- Feed chamber of an adhesive pump, and the part by which a bracket holds it.
- Datum: the bracket's top face, on the pump's axis; up is positive.
- Bracket: split 18 mm bore, 24 mm deep, flared at the top.
- Stator below: 10 mm head from −31.5 to −24.1, with two keys, 2 mm wide and 6 long from its lower end, out to 6.1 mm radius, front and back. Its 8.6 mm rubber lip, 2 mm high, wants 0.4 mm of squeeze. A ring nut M14 × 1 holds it.
- Seal block at +18.5: 27 mm square, spigot 13 × 2 mm, O-ring 13 × 1.25, four M3 × 35 screws at ±9 mm.
- Inside, a rotor head sweeps 5.8 mm.
- At +9.5: G1/8 elbow with O-ring 8 × 1.5 on the left; bleed screw M8 × 0.75 with a 4.1 mm tip and O-ring 2.5 × 1 in front.
- 6 bar, 0.8 N m stall torque, anaerobic adhesive. 150 a year.

Anaerobic adhesive rules out active metals, and the loads are small, so this is acetal: turned, then milled to a 27 mm square with its corners left at 33 mm.

An 18 mm neck fits the bracket's bore, and the block's foot stands on the bracket. A 2 mm fillet joins them, which the flared mouth clears.

The 7 mm chamber leaves 0.6 mm round the rotor head. Below it a 9 mm pocket, 1.6 mm deep, squeezes the 2 mm lip by 0.4. The stator's head stops on the shoulder beside it, so the nut can't crush the rubber.

Two 2.1 mm keyways cut through the threaded end. They hold 5.5 mm of each key's length, and at stall the keys press on them with about 12 MPa.

The M3 heads are sunk 3.2 mm. At 250 N each they press with 17 MPa, and together hold eight times the 125 N that 6 bar puts on the joint. Port and bleed meet the chamber at one height. Each has a smooth seat for its O-ring, so no thread has to seal.

CAD program (CadQuery, mm):

```python
"""Inlet housing."""

from math import hypot
import cadquery as cq

EDGE = 0.3  # broken edge
LEAD = 0.5  # lead-in of pilots and seats
CLEAR = {2: 2.4, 2.5: 2.9, 3: 3.4, 4: 4.5, 6: 6.6}
COUNTERBORE = {2: 4.2, 2.5: 5, 3: 6, 4: 7.5, 6: 11}
FINE = 0.75
UNION_S = 38.5
INLET_S = 74.5
PORT_S = 84
SEAL_S = 93
SQUARE = 27
CORNER_D = 33
INLET_L = SEAL_S - INLET_S
TIE = 3
TIE_X = 9
TIE_SEAT = 3.2
TIES = [(x * TIE_X, y * TIE_X) for x, y in ((1, 1), (-1, 1), (-1, -1), (1, -1))]
STATOR_FLOOR_S, STATOR_ROOF_S, STATOR_LIP, STATOR_SQUEEZE = 24, 52, 2, 0.4
JACKET_S = STATOR_FLOOR_S + STATOR_LIP - STATOR_SQUEEZE
JACKET_L = STATOR_ROOF_S - STATOR_FLOOR_S - 2 * (STATOR_LIP - STATOR_SQUEEZE)
JACKET_HEAD_D = 10
JACKET_HEAD_S = 43
JACKET_PLAY = 0.1
NECK_END_S = 43.5
JACKET_TOP_S = JACKET_S + JACKET_L
LIP_ROOM_D = 9
KEY_L = 6
KEYWAY_W = 2.1
NECK_D, NECK_FILLET, UNION_THREAD, CHAMBER_D = 18, 2, 14, 7
INLET_FOOT_D, INLET_FOOT_L = 24.5, 2  # the face on which the pump stands in the clamp, and the cone above it
UNION_L = 13
G18 = 9.728
PORT_CORE = 8.8
PORT_THREAD_L = 7
PORT_DEPTH = 8.5
PORT_D = 4
GLAND_D = 10.7
GLAND_L = 1.9
BLEED_THREAD = 8
BLEED_TAP_L = 6.3
BLEED_DEPTH = 7.5
BLEED_BORE = 4.2
BLEED_LEAD = 0.4
SEAL_SPIGOT_D = 13
SPIGOT_L = 2
HOUSING_RING_D = 16.3
RING_ROOM = 1


def contour(*corners):
    """A turned contour of (diameter, z) from the bottom up. A third number chamfers that corner."""
    points = []
    for k, (d, z, *size) in enumerate(corners):
        if not size:
            points.append((d, z))
            continue
        for other in (corners[k - 1], corners[k + 1]):
            share = size[0] / hypot((other[0] - d) / 2, other[1] - z)
            points.append((d + (other[0] - d) * share, z + (other[1] - z) * share))
    return points


def turned(workplane, points):
    """A round solid about the workplane's x axis, from a contour of (diameter, place along the axis)."""
    return workplane.polyline([(z, d / 2) for d, z in points]).close().revolve(360, (0, 0, 0), (1, 0, 0))


NECK_END, NECK_SHOULDER, PORT_Z = NECK_END_S - INLET_S, UNION_S + UNION_L + 0.5 - INLET_S, PORT_S - INLET_S
UNION_RELIEF_D, KEYWAY_END = UNION_THREAD - 1.4, JACKET_HEAD_S + KEY_L - INLET_S
INLET_SKIN = contour(
    (0, NECK_END),
    (UNION_THREAD, NECK_END, 0.7),
    (UNION_THREAD, NECK_SHOULDER - 2),
    (UNION_RELIEF_D, NECK_SHOULDER - 2),
    (UNION_RELIEF_D, NECK_SHOULDER),
    (NECK_D, NECK_SHOULDER, LEAD),
    (NECK_D, 0),
    (INLET_FOOT_D, 0),
    (CORNER_D, INLET_FOOT_L),
    (CORNER_D, INLET_L, EDGE),
    (0, INLET_L),
)
INLET_BORE = [
    (0, NECK_END),
    (JACKET_HEAD_D + JACKET_PLAY + 2 * EDGE, NECK_END),
    (JACKET_HEAD_D + JACKET_PLAY, NECK_END + EDGE),
    (JACKET_HEAD_D + JACKET_PLAY, JACKET_TOP_S - INLET_S),
    (LIP_ROOM_D, JACKET_TOP_S - INLET_S),
    (LIP_ROOM_D, STATOR_ROOF_S - INLET_S),
    (CHAMBER_D, STATOR_ROOF_S - INLET_S),
    (CHAMBER_D, INLET_L - SPIGOT_L - 0.2),
    (SEAL_SPIGOT_D, INLET_L - SPIGOT_L - 0.2),
    (SEAL_SPIGOT_D, INLET_L - RING_ROOM),
    (HOUSING_RING_D, INLET_L - RING_ROOM),
    (HOUSING_RING_D, INLET_L),
    (0, INLET_L),
]
# the side holes, by depth from the flat
PORT = [
    (0, 0),
    (GLAND_D + 2 * EDGE, 0),
    (GLAND_D, EDGE),
    (GLAND_D, GLAND_L),
    (G18, GLAND_L),
    (G18, PORT_THREAD_L),
    (PORT_CORE, PORT_THREAD_L),
    (PORT_CORE, PORT_DEPTH),
    (PORT_D, PORT_DEPTH),
    (PORT_D, SQUARE / 2),
    (0, SQUARE / 2),
]
BLEED = [
    (0, 0),
    (BLEED_THREAD, 0),
    (BLEED_THREAD, BLEED_TAP_L),
    (BLEED_THREAD - FINE, BLEED_TAP_L),
    (BLEED_THREAD - FINE, BLEED_DEPTH),
    (BLEED_BORE + 2 * BLEED_LEAD, BLEED_DEPTH),
    (BLEED_BORE, BLEED_DEPTH + BLEED_LEAD),
    (BLEED_BORE, SQUARE / 2),
    (0, SQUARE / 2),
]

# What the mill takes off a round blank to leave the pump's square.
square_flats = cq.Workplane("XY").circle(CORNER_D).rect(SQUARE, SQUARE).extrude(INLET_L)

keyway = (
    cq.Workplane("XZ")
    .center(0, NECK_END)
    .slot2D(2 * (KEYWAY_END - NECK_END) + KEYWAY_W, KEYWAY_W, 90)
    .extrude(NECK_D, both=True)
)

housing = (
    turned(cq.Workplane("ZX"), INLET_SKIN)
    .edges("%CIRCLE")
    .filter(lambda e: abs(e.Center().z) < 0.1 and e.radius() < NECK_D / 2 + 0.1)
    .fillet(NECK_FILLET)
    .cut(turned(cq.Workplane("ZX"), INLET_BORE))
    .cut(square_flats)
    .copyWorkplane(cq.Workplane("YX", origin=(0, 0, -NECK_FILLET)))
    .pushPoints(TIES)
    .cboreHole(CLEAR[TIE], COUNTERBORE[TIE], NECK_FILLET + TIE_SEAT, NECK_FILLET + INLET_L)
    .cut(turned(cq.Workplane("XZ", origin=(-SQUARE / 2, 0, PORT_Z)), PORT))
    .cut(turned(cq.Workplane("YZ", origin=(0, -SQUARE / 2, PORT_Z)), BLEED))
    .cut(keyway)
)

result = housing
```
